Holds a needle valve on the vertical tool plate of a glue dispenser. Needles differ in length, so the valve must fit at four heights, 16.5 mm apart, and return exactly to each.

Datum: the tool plate's front face on the valve's axis; z = 0 at the joint between the valve's upper air half and lower glue half, at the lowest setting.

- Tool plate: M4 threads at x ±17.5, z -0.5, 16, 32.5 and 49; reamed 4.02 mm holes, 5.5 deep, at x 0, z -8.75 and every 16.5 mm up to 57.25.
- Valve: 25 mm square, axis at most 24 mm ahead of the plate. The air half's back has M3 threads, 5 mm deep, at x ±6.5, z 13.5.
- The glue half, z 0 to -28, must come off downward while the air half stays.
- If the needle is driven onto a part, it pushes up with 160 N.
- Glue and solvent; 300 a year.

The valve must be held by its air half alone. So a tongue 22 mm wide reaches 19 mm above the joint, and two countersunk M3 screws pass through it from behind into the valve's back. Below z 2 the front face is relieved by 1 mm over a width of 26 mm, so the glue half hangs free and slides off.

The plate is 8 mm thick, which puts the axis 20.5 mm ahead of the tool plate. Its body is 47 mm wide, so the M4 heads lie beside the valve, where a key reaches them from the front.

Two pins on the centre line, 16.5 mm apart, match the tool plate's holes at all four heights. Round 4 m6 dowels, up to 4.012 mm thick, have as little as 0.008 mm play in the 4.02 mm holes, and the milled pitches of two parts don't agree that closely, so with two of them the mount could jam. Only the lower pin is such a dowel, and it sets the height. The upper one is a 4 mm diamond pin with lands 1 mm wide, facing left and right, and sets only the angle. Its pressed half is m6 like the dowel, but its free half is g6, at most 3.996 mm thick, so it can sit 0.046 mm too high or too low in its hole. With the lower dowel's 0.004 mm, the pitches may differ by 0.05 mm. The price is up to 0.032 mm of sideways play at the upper pin. Both pins have the same seats.

A needle pushed up with 160 N gives 160 x 12.5 = 2.0 N m at the valve's back. Over the 5.5 mm from the M3 screws to the tongue's top edge that is 360 N, or 180 N a screw. The part is milled from 6061-T6 and anodised.

CAD program (FreeCAD, mm):

```python
"""Valve mount. Its lower row of holes meets the tool plate's when the valve is set higher.

Origin in the middle of the lower front edge, 8 mm ahead of the tool plate and 24 mm below the valve's joint; y runs to the rear.
VALVE_Z, VALVE_MOUNT_Z and the heights of the M4 and dowel holes are given from the floor under the machine's feet.
"""

import FreeCAD as App
import Part
from FreeCAD import Vector

CLEAR = {3: 3.4, 4: 4.5, 5: 5.5, 6: 6.6}
CAP_BORE = {3: 6.0, 4: 7.5, 5: 9.5, 6: 11.0}
SUNK_HEAD = {size: 2.24 * size for size in CLEAR}
PRESS = 0.02
DOWEL_D = 4
DOWEL_IN = 5
LEAD_IN, MILL_R = 0.5, 3.2  # chamfer of seats; inside corner for a 6 mm cutter
VALVE_HOLE_U = (-17.5, 17.5)
VALVE_HOLE_Z = 305.5
VALVE_HOLE_PITCH = 16.5
VALVE_DOWEL_Z = VALVE_HOLE_Z - VALVE_HOLE_PITCH / 2
VALVE_S = 25
VALVE_Z = 306
VALVE_MOUNT, VALVE_MOUNT_Z, VALVE_MOUNT_ROWS = (47, 8, 35), 282, (VALVE_HOLE_Z, VALVE_HOLE_Z - VALVE_HOLE_PITCH)
VALVE_BACK = [(-6.5, 13.5), (6.5, 13.5)]
VALVE_TONGUE, VALVE_RELIEF = (22, 19), 1
FRONT, REAR = Vector(0, -1, 0), Vector(0, 1, 0)


def on(side, level, spots):
    """Places on the face that looks to that side, each with the direction into the part; a spot is x, z."""
    return [(Vector(x, level, z), side * -1) for x, z in spots]


def about(centre, spots):
    return [(centre[0] + a, centre[1] + b) for a, b in spots]


def drilled(places, d, depth):
    return [Part.makeCylinder(d / 2, depth, point, into) for point, into in places]


def counterbored(places, size, depth):
    return drilled(places, CLEAR[size], depth) + drilled(places, CAP_BORE[size], sunk(size))


def sunk(size):
    """Depth of a counterbore that hides a socket head."""
    return size + 0.2


def coned(places, d, mouth):
    return [Part.makeCone(mouth / 2, d / 2, (mouth - d) / 2, point, into) for point, into in places]


def countersunk(places, size, depth):
    return drilled(places, CLEAR[size], depth) + coned(places, CLEAR[size], SUNK_HEAD[size])


def seat(places, d, depth, lead=LEAD_IN):
    """A bore that locates something, with its lead-in."""
    return drilled(places, d, depth) + coned(places, d, d + 2 * lead)


def dowel_seats(places):
    return seat(places, DOWEL_D - PRESS, DOWEL_IN)


VALVE_PINS = on(REAR, VALVE_MOUNT[1], [(0, VALVE_DOWEL_Z + row * VALVE_HOLE_PITCH - VALVE_MOUNT_Z) for row in (0, 1)])  # a round dowel below, a diamond pin above with its lands to left and right

(wide, thick, high), joint = VALVE_MOUNT, VALVE_Z - VALVE_MOUNT_Z
mount = Part.makeBox(wide, thick, high, Vector(-wide / 2, 0, 0))
tongue = Part.makeBox(VALVE_TONGUE[0], thick, joint + VALVE_TONGUE[1], Vector(-VALVE_TONGUE[0] / 2, 0, 0))
mount = mount.fuse(tongue).removeSplitter()
corners = [
    e for e in mount.Edges
    if abs(abs(e.CenterOfMass.x) - VALVE_TONGUE[0] / 2) < 0.01 and abs(e.CenterOfMass.z - high) < 0.01
]
mount = mount.makeFillet(1.6, corners)

# the valve's glue half hangs free
relief = Part.makeBox(VALVE_S + 1, VALVE_RELIEF, 2 * (joint + 2), Vector(-(VALVE_S + 1) / 2, 0, -(joint + 2)))
relief = relief.makeFillet(MILL_R, [e for e in relief.Edges if e.BoundBox.YLength > VALVE_RELIEF / 2])

cuts = [relief]
cuts += counterbored(on(FRONT, 0, [(u, z - VALVE_MOUNT_Z) for u in VALVE_HOLE_U for z in VALVE_MOUNT_ROWS]), 4, thick)
cuts += countersunk(on(REAR, thick, about((0, joint), VALVE_BACK)), 3, thick)
cuts += dowel_seats(VALVE_PINS)
for tool in cuts:
    mount = mount.cut(tool)

result = mount.removeSplitter()
Part.show(result)
```
